Inside a peristaltic pump head, three rollers circle a 6 mm spindle that drives them by friction, and this part keeps them evenly spaced at 60 rpm. On the spindle's axis, measured from the front of a 5 mm plate, it is guided by a 13 mm hole in that plate and has 14 mm of depth under the head's cover; the rollers are 10.2 mm in diameter, 11 mm long and bored 4.5 mm, with centres on a radius of 8.1 mm, and a tube presses them inward onto the spindle. The head is pushed on by hand, so that the spindle's nose, tapered to 3 mm, comes through the plate from behind; the head runs without grease, is steamed at 121 °C for 30 minutes, and 2,400 are needed a year.

The spindle drives the rollers directly, so this cage carries little load but must not get in the way of that contact. Its bore of 7.2 mm clears the spindle by 0.6 mm. Its three pins, 4 mm thick at the root, leave the rollers 0.25 mm all round, so the tube and not the pin sets them on the spindle.

The pins stand on a disc 23 mm across and 2 mm thick. Disc and rollers take 13 of the 14 mm of depth and turn freely. A 12.5 mm hub reaches 3 mm into the plate's hole and keeps the cage in place while the head is off the spindle. The hub opens to a 10.1 mm funnel, which still catches the 3 mm nose when it is 3.5 mm off centre.

PVDF withstands the steam and slides dry. At 2,400 a year a mould pays. It parts under the disc, and the pins taper by 0.1 mm in radius over their 11 mm to release.

The part in CadQuery (millimetres):

```python
"""Pump rotor."""

import cadquery as cq

ROLLER_D, ROLLER_L, ROLLER_PIN, ROLLER_PLAY = 10.2, 11, 4, 0.25  # on the spindle, it closes the tube to 0.8 of two walls
ROTOR_DISC = (11.5, 0.3, 2.3)  # radius, underside and top
SPINDLE_D = 6
SPINDLE_HOLE = 13
ROLLER_R = (SPINDLE_D + ROLLER_D) / 2

hub, bore, (r, low, high) = SPINDLE_HOLE / 2 - ROLLER_PLAY, SPINDLE_D / 2 + 0.6, ROTOR_DISC
rotor = (
    cq.Workplane("XZ")
    .polyline([(hub - 1.2, -3), (hub - 0.05, -3), (hub, low), (r, low), (r - 0.05, high), (bore, high), (bore + 0.05, -0.5)])
    .close()
    .revolve(360, (0, 0, 0), (0, 1, 0))
)
pin = cq.Solid.makeCone(ROLLER_PIN / 2, ROLLER_PIN / 2 - 0.1, ROLLER_L)
pins = (
    cq.Workplane("XY", origin=(0, 0, high))
    .polarArray(ROLLER_R, 90, 360, 3)
    .eachpoint(lambda loc: pin.moved(loc), True)
)

result = rotor.union(pins)
```
